This is the housing of a large directional valve: one per valve, 3,000 a year, outdoors, in mineral oil. Design pressure is 207 bar. At 189 L/min each path may lose 6 bar. Measure from the base and from the cross plane through port P.

- Subplate: ISO 4401-08, with O-rings 29.82 × 2.62 and 13.94 × 2.62 and two 6 mm pins.
- Spool: 32 mm, along the row T-A-P-B-T at 23.8 mm pitch. Its 19 mm lands centre on ±23.8, and it moves 9 mm each way.
- Centring washers, 45.6 mm across, rest on shoulders at ±74.
- Caps: M48 × 2, seated at ±110 on 63 mm faces, over O-rings 44.12 × 2.62.
- Pilot valve: ISO 4401-03, centred on the plane, at most 140 mm up. Its A and B feed the end chambers on their own sides.
- M6 plugs switch pilot supply between P and X, and drain between T and Y.

Width: 130 mm at most.

One T port has to serve both ends of a row of five galleries. Drilled passages would need sharp turns and more plugs, so I sand cast the body in GJL-300 round a core; 3,000 a year pays for the core box. A cored bridge, 19 mm wide and 17 high, runs over the bore and joins the two tank galleries.

The ports are 20 mm: 3,150 cm³/s through 314 mm² is 10 m/s. The galleries are cast 12 mm wide, then machined to 15 for true metering edges. The 19 mm lands overlap them by 2 mm on each side at the centre and open 7 mm at full stroke.

The honed bore lies 44 mm above the base. Round barrels of 73 mm enclose the end chambers. At the 48.4 mm seal seat, 207 bar gives 20.7 × (73² + 48.4²) / (73² − 48.4²) = 53 MPa, against a tensile strength of 300 in the test bar and somewhat less in the casting.

Base and pad carry 2.5 mm of casting stock for milling. The finished pad is at 114 mm.

The part in build123d (millimetres):

```python
"""Main body."""

from collections import defaultdict, namedtuple
from functools import cache
from math import radians, tan
from build123d import *

Thread = namedtuple("Thread", "d pitch drill")
Seal = namedtuple("Seal", "bore cord seat depth")  # an O-ring and its recess
Port = namedtuple("Port", "thread seal spot tapped head high shank key")  # SAE J1926 port and plug; its cone is a chamfered bore
M5 = Thread(5, 0.8, 4.2)
M6 = Thread(6, 1, 5)
M48 = Thread(48, 2, 46)
SAE2 = Port(Thread(7.94, 1.058, 6.9), Seal(6.1, 1.63, 8.7, 2.2), 12.5, 9.5, 11.1, 2.8, 7.5, 3.2)  # 5/16-24
SAE4 = Port(Thread(11.11, 1.27, 9.85), Seal(8.9, 1.83, 11.8, 2.4), 21, 11.5, 14.3, 2.8, 9, 4.8)  # 7/16-20
SAE6 = Port(Thread(14.29, 1.411, 12.9), Seal(11.89, 1.98, 15, 2.6), 25, 12.7, 17.5, 2.8, 10, 6.35)  # 9/16-18
STOCK = 2.5
DRAFT = 1
EDGE_BREAK = 0.4
LEAD_IN = 0.4
LEAD_ANGLE = 30
BOLTS = [(-46.05, -77), (-46.05, -23.8), (-46.05, 53.2), (46.05, 53.2), (46.05, 0), (46.05, -77)]
BOLT_D, BOLT_SPOT, BOLT_Z = 13.5, 21, 45
PORT_X, PITCH, PORT_D = 28.55, 23.8, 20
PORTS = {"T": (-PORT_X, -2 * PITCH), "A": (PORT_X, -PITCH), "P": (-PORT_X, 0), "B": (PORT_X, PITCH)}
X_PORT, Y_PORT = (26.95, -59.5), (-27.05, 35.7)
PINS = [(-50.85, 17.5), (46.05, -47.6)]
PIN_D = 6
PIN_IN = 9
BASE_SEAL, XY_SEAL = Seal(29.82, 2.62, 34.5, 2), Seal(13.94, 2.62, 19, 2)  # they clear subplate ports of 25 and 11.2
PILOT_BOLTS = [(-15.5, -21.5), (-16.25, 19), (16.25, 19), (15.5, -21.5)]
PILOT_PORTS = {"T": (-10.4, 0), "A": (0, -8.8), "P": (10.4, 0), "B": (0, 8.7)}
PILOT_PIN = (16.25, 11.5)
PILOT_PIN_HOLE = 4
PILOT_BOLT_IN = 11
AXIS_Z, FOOT_Z, PAD_Z = 44, 46, 114
FOOT_W, FOOT_L, FOOT_Y = 117, 151, -11.9
BARREL_D, BARREL_Y = 73, 112
TOWER = [(32, -41.5, 9), (46, -30.5, 0), (46, -19, 0), (24.5, 0, 14), (46, 19, 0), (46, 30.5, 0), (32, 38.5, 9),  # ribs A and B, and their valley
         (11.5, 38.5, 8), (11.5, 78, 10), (-11.5, 78, 10), (-11.5, 44, 6),  # far spine
         (-37.5, 44, 7), (-37.5, -15, 10), (-35, -PITCH, 14), (-37, -39.5, 6),
         (-11.5, -39.5, 8), (-11.5, -78, 10), (11.5, -78, 10), (11.5, -41.5, 8)]
FLANK = [(-46, AXIS_Z, 0), (44, AXIS_Z, 0), (41, 74, 120), (30.5, 118, 0), (-46, 118, 0)]  # gives ribs A and B their flat faces, up to the pad
RIBS = [(-30, 0, 14.5, 6), (-31.5, 31, 9.5, 3.5)]  # P and Y: x, y, radius, lean
T_SHOULDER = [(-41.5, AXIS_Z, 0), (0, AXIS_Z, 0), (0, 95, 0), (-18, 95, 16), (-40.5, 59, 25)], -62, -35, 8
X_SHOULDER = [(0, AXIS_Z, 0), (33, AXIS_Z, 0), (30, 92, 11), (0, 92, 0)], -74, -26, 3
X_SWELL = [(0, AXIS_Z, 0), (38, AXIS_Z, 0), (34.5, 89, 16), (0, 89, 0)], -66, -26, 10
BRIDGE_SHOULDER = [(-23, AXIS_Z, 0), (0, AXIS_Z, 0), (0, 95, 0), (-22, 95, 11)], 61, 30, 7
BORE_D = 32
BORE_Y = 74
GALLERIES, GALLERY_D, GALLERY_W = [k * PITCH for k in range(-2, 3)], 43, 12  # T, A, P, B, T as cored
EDGE_D, EDGE_W = 38, 15  # their machined metering edges
BRIDGE_X, BRIDGE_W, BRIDGE_Z, BRIDGE_H = -6.5, 19, 73, 17
CHANNEL_D, CHANNEL_Y, CHANNEL_Z, CHANNEL_KNEE, CHANNEL_END, CHANNEL_LEAN = 6.5, 66, 102, 83, 59, 30
PAD_PORT_D = 7.5
SUPPLY_SEAT = 34
DRAIN_SEAT = 16
SELECTOR_TAPPED = 10
CAP_SEAT_Y = 110
CAP_SPOT = 63
CAP_IN = 17
CAP_SEAL = Seal(44.12, 2.62, 48.4, 4.2)
NEAR, FAR, RIGHT, LEFT, UNDER = Rot(90, 0, 0), Rot(-90, 0, 0), Rot(0, 90, 0), Rot(0, -90, 0), Rot(180, 0, 0)
X_LINE, Y_LINE, GAUGE_X, GAUGE_Z = Vector(21, -70, 81.5), Vector(-25, 41, CHANNEL_Z), 55, 18.5
PLUGS = {"A": (Pos(GAUGE_X, -PITCH, GAUGE_Z) * RIGHT, SAE6, 21), "B": (Pos(GAUGE_X, PITCH, GAUGE_Z) * RIGHT, SAE6, 21),
         "P": (Pos(28.5, 0, 67) * RIGHT, SAE4, 18.5), "X": (Pos(X_LINE) * NEAR, SAE2, 16),
         "T": (Pos(-35, 0, CHANNEL_Z) * LEFT, SAE2, 24),
         "Y": (Pos(Y_LINE) * FAR, SAE2, 16)}
PILOT_LINES = [(4, (*X_PORT, 7), X_LINE + (0, 13, 0)), (4, X_LINE + (0, 8, 0), (*PILOT_PORTS["P"], X_LINE.Z)),
               (4, (*Y_PORT, 7), Y_LINE - (0, 13, 0)), (4, Y_LINE, (Y_LINE.X, 0, CHANNEL_Z))]
UP, DOWN = (Align.CENTER, Align.CENTER, Align.MIN), (Align.CENTER, Align.CENTER, Align.MAX)
CUT = Mode.SUBTRACT


def turned(profile):
    """A solid of revolution about Z through (diameter, z) points."""
    with BuildPart() as part:
        with BuildSketch(Plane.XZ):
            Polygon(*[(d / 2, z) for d, z in profile], align=None)
        revolve(axis=Axis.Z)
    return part.part


def shaft(profile):
    return turned([(0, profile[0][1]), *profile, (0, profile[-1][1])])


def rounded(corners):
    with BuildSketch() as sketch:
        Polygon(*[(u, v) for u, v, _ in corners], align=None)
        for u, v, radius in corners:
            if radius:
                fillet(sketch.vertices().sort_by_distance((u, v, 0))[0], radius)
    return sketch.sketch


def drafted(outline, z, height, angle=DRAFT):
    """The outline at z, narrowing as it is drawn out."""
    with BuildPart() as part:
        extrude(Pos(0, 0, z) * outline, height)
        draft([f for f in part.faces() if abs(f.normal_at().Z) < 0.5], Plane((0, 0, z), z_dir=(0, 0, height)), angle)
    return part.part


def rod(d, points, radius):
    """A round section bent through the points."""
    with BuildPart() as part:
        with BuildLine() as path:
            FilletPolyline(*points, radius=radius)
        with BuildSketch(Plane(points[0], z_dir=Vector(points[1]) - Vector(points[0]))):
            Circle(d / 2)
        sweep(path=path.wire())
    return part.part


def creases(part, where):
    """The sharp edges whose middles pass the test."""
    normals = defaultdict(list)
    for face in part.faces():
        for edge in face.edges():
            if where(edge @ 0.5):
                normals[edge].append(face.normal_at(edge @ 0.5))
    return [edge for edge, n in normals.items() if len(n) == 2 and n[0].get_angle(n[1]) > 4]


def at(places, z):
    return Locations(*[(x, y, z) for x, y in places])


def sink(d, depth):
    Cylinder(d / 2, depth, align=DOWN, mode=CUT)


def drill(d, depth):
    add(turned([(0, 0), (d, 0), (d, -depth), (0, -depth - d / 2 * tan(radians(20)))]), mode=CUT)


def tap(thread, depth):
    drill(thread.drill, depth + 4 * thread.pitch)
    sink(thread.d, depth)


def both_ends(half):
    return [(d, -z) for d, z in reversed(half)] + half


def spool_bore(d, end):
    length = LEAD_IN / tan(radians(LEAD_ANGLE))
    add(shaft(both_ends([(d, end - length), (d + 4 * LEAD_IN, end + length)])), mode=CUT)


def lead_in(seal):
    """The mouth of a seat is just wider than its O-ring."""
    return seal.bore + 2 * seal.cord + 0.2


def seal_seat(seal):
    CounterSinkHole(seal.seat / 2, lead_in(seal) / 2, seal.depth, 2 * LEAD_ANGLE)


def shoulder(section, end, root, edge):
    way = 1 if end > root else -1
    with BuildPart() as part:
        with BuildSketch(Plane.XZ.offset(-root)):
            add(rounded(section))
        extrude(amount=abs(end - root) + 3, dir=(0, way, 0))
        split(bisect_by=Plane((0, end, AXIS_Z), z_dir=(0, -way, -0.03)))
        fillet([e for e in part.edges() if e.center().Z > FOOT_Z and abs((e % 0.5).Y) < 0.5], edge)
    return part.part


@cache
def main_pattern():
    """The casting's outside, parted at the spool's axis, with stock on base and pad."""
    parting = Plane.XY.offset(AXIS_Z)
    with BuildPart() as barrels:
        for end, root in ((NEAR, 46), (FAR, 28)):
            with Locations(Pos(0, 0, AXIS_Z) * end):
                add(turned([(0, root), (BARREL_D, root), (BARREL_D, BARREL_Y), (0, BARREL_Y + 3)]))
        fillet(creases(barrels, lambda p: abs(p.Y) > CAP_SEAT_Y), 1.5)
    with BuildPart() as ribs:
        for x, y, radius, lean in RIBS:
            with Locations(Location((x, y, AXIS_Z), (0, lean, 0))):
                Cylinder(radius, 2 * PAD_Z)
    with BuildPart() as foot:
        with BuildSketch(parting) as outline:
            with Locations((0, FOOT_Y)):
                RectangleRounded(FOOT_W, FOOT_L, 3)
        extrude(amount=-AXIS_Z - STOCK, taper=1.2)
        add(barrels.part.split(parting, Keep.BOTTOM))
        fillet(creases(foot, lambda p: 0 < p.Z < AXIS_Z - 1), 3)
        extrude(outline.sketch, FOOT_Z - AXIS_Z, taper=20)
    with BuildPart() as casting:
        def blend(radius):
            fillet(creases(casting, lambda p: AXIS_Z + 0.3 < p.Z < PAD_Z and abs(p.Y) < 100), radius)

        add([drafted(rounded(TOWER), AXIS_Z, 80, 1.2), ribs.part])
        with BuildSketch(Plane.XZ):
            add(rounded(FLANK))
        extrude(amount=BARREL_Y, both=True, mode=Mode.INTERSECT)
        split(bisect_by=Plane.XY.offset(PAD_Z + STOCK), keep=Keep.BOTTOM)
        blend(7)
        add([shoulder(*T_SHOULDER), shoulder(*X_SHOULDER), shoulder(*BRIDGE_SHOULDER)])
        blend(8)
        add(shoulder(*X_SWELL))
        blend(6)
        add(barrels.part.split(parting))
        blend(4)
        add(foot)
        fillet(creases(casting, lambda p: abs(p.Z - FOOT_Z) < 0.01 and abs(p.X) < 50 and abs(p.Y - FOOT_Y) < 74), 3)
    return casting.part


@cache
def main_core():
    """The cored oil ways, with their prints"""
    port_z, print_y = 22, BARREL_Y + 28
    chamber, throat, shoulder_y = M48.drill - 2 * STOCK, BORE_D - 2 * STOCK, BORE_Y + STOCK
    with BuildPart() as bridge:  # joins the two tank galleries
        with BuildSketch(Plane.YZ.offset(BRIDGE_X)):
            y, y_in, z, top = 2 * PITCH + 5.5, 2 * PITCH - 5.5, AXIS_Z, BRIDGE_Z + BRIDGE_H
            add(rounded([(y, z, 0), (y, top, 16), (-y, top, 16), (-y, z, 0),
                         (-y_in, z, 0), (-y_in, BRIDGE_Z, 10), (y_in, BRIDGE_Z, 10), (y_in, z, 0)]))
        extrude(amount=BRIDGE_W / 2, both=True)
        fillet(creases(bridge, lambda p: p.Z > FOOT_Z), 5)
    with BuildPart() as core:
        with Locations(Pos(0, 0, AXIS_Z) * FAR):
            add(shaft(both_ends([(throat, shoulder_y), (chamber, shoulder_y + 1), (chamber, print_y)])))
        for y in GALLERIES:
            with BuildPart() as gallery:
                with BuildSketch(Plane.XZ.offset(-y)):
                    with Locations((0, AXIS_Z)):
                        Circle(GALLERY_D / 2)
                    legs = [(x, port_z) for x, port_y in PORTS.values() if port_y == y]
                    for leg in legs + [(BRIDGE_X + 1, BRIDGE_Z - 9)] * (abs(y) > PITCH):
                        SlotArc(Edge.make_line((0, AXIS_Z), leg), 23)
                extrude(amount=GALLERY_W / 2, both=True)
                fillet(gallery.edges().filter_by(Plane.XZ), 2)
        for x, y in PORTS.values():
            with Locations((x, y, 0)):
                add(turned([(0, -20), (PORT_D - 2, -20), (PORT_D, -STOCK), (PORT_D, port_z + 3), (PORT_D - 10, port_z + 9), (0, port_z + 9)]))
        add(bridge)
        mouth_y = CHANNEL_Y + (CHANNEL_KNEE - CHANNEL_END) * tan(radians(CHANNEL_LEAN))
        for side, name in ((-1, "A"), (1, "B")):  # from the pad steeply into the end chambers, where their inner walls stiffen them
            y = PILOT_PORTS[name][1]
            add(rod(CHANNEL_D, [(0, y, PAD_Z + 10), (0, y, CHANNEL_Z), (0, side * CHANNEL_Y, CHANNEL_Z),
                                (0, side * CHANNEL_Y, CHANNEL_KNEE), (0, side * mouth_y, CHANNEL_END)], 6))
    return core.part


with BuildPart() as body:
    add(main_pattern())
    split(bisect_by=Plane.XY)
    split(bisect_by=Plane.XY.offset(PAD_Z), keep=Keep.BOTTOM)
    add(main_core(), mode=CUT)
    with Locations(Pos(0, 0, AXIS_Z) * FAR):  # honed bore and metering edges
        spool_bore(BORE_D, BORE_Y)
        with Locations(*[(0, 0, y) for y in GALLERIES]):
            Cylinder(EDGE_D / 2, EDGE_W, mode=CUT)
    with Locations(*[Pos(0, 0, AXIS_Z) * end * Pos(0, 0, CAP_SEAT_Y) for end in (NEAR, FAR)]):
        Cylinder(CAP_SPOT / 2, 10, align=UP, mode=CUT)
        seal_seat(CAP_SEAL)
        sink(M48.d, CAP_IN + 4)
        sink(M48.drill, CAP_SEAT_Y - BORE_Y)
    with at(BOLTS, BOLT_Z):
        mouth = BOLT_D + 2 * EDGE_BREAK
        add(shaft([(mouth, -BOLT_Z), (BOLT_D, EDGE_BREAK - BOLT_Z), (BOLT_D, -EDGE_BREAK), (mouth, 0), (BOLT_SPOT, 0), (BOLT_SPOT, PAD_Z)]), mode=CUT)
    with at(PORTS.values(), 0), Locations(UNDER):
        sink(BASE_SEAL.seat, BASE_SEAL.depth)
    with at([X_PORT, Y_PORT], 0), Locations(UNDER):
        sink(XY_SEAL.seat, XY_SEAL.depth)
        tap(M6, XY_SEAL.depth + SELECTOR_TAPPED)
    with at(PINS, 0), Locations(UNDER):
        drill(PIN_D, PIN_IN)
    with at(PILOT_BOLTS, PAD_Z):
        tap(M5, PILOT_BOLT_IN)
    with at([PILOT_PIN], PAD_Z):
        drill(PILOT_PIN_HOLE, PILOT_PIN_HOLE)
    with at([PILOT_PORTS["A"], PILOT_PORTS["B"]], PAD_Z):
        drill(PAD_PORT_D, 5)
    for name, seat in (("P", SUPPLY_SEAT), ("T", DRAIN_SEAT)):  # the selector plugs go here for external supply and drain
        with at([PILOT_PORTS[name]], PAD_Z):
            drill(PAD_PORT_D, seat)
            drill(M6.drill, seat + 20)
            sink(M6.d, seat + SELECTOR_TAPPED)
    for seat, port, depth in PLUGS.values():
        with Locations(seat):
            Cylinder(port.spot / 2, 25, align=UP, mode=CUT)
            seal_seat(port.seal)
            sink(port.thread.d, port.tapped)
            drill(port.thread.drill, depth)
    for d, start, end in PILOT_LINES:
        with Locations(Plane(start, z_dir=Vector(start) - Vector(end))):
            drill(d, (Vector(start) - Vector(end)).length)

result = body.part
```
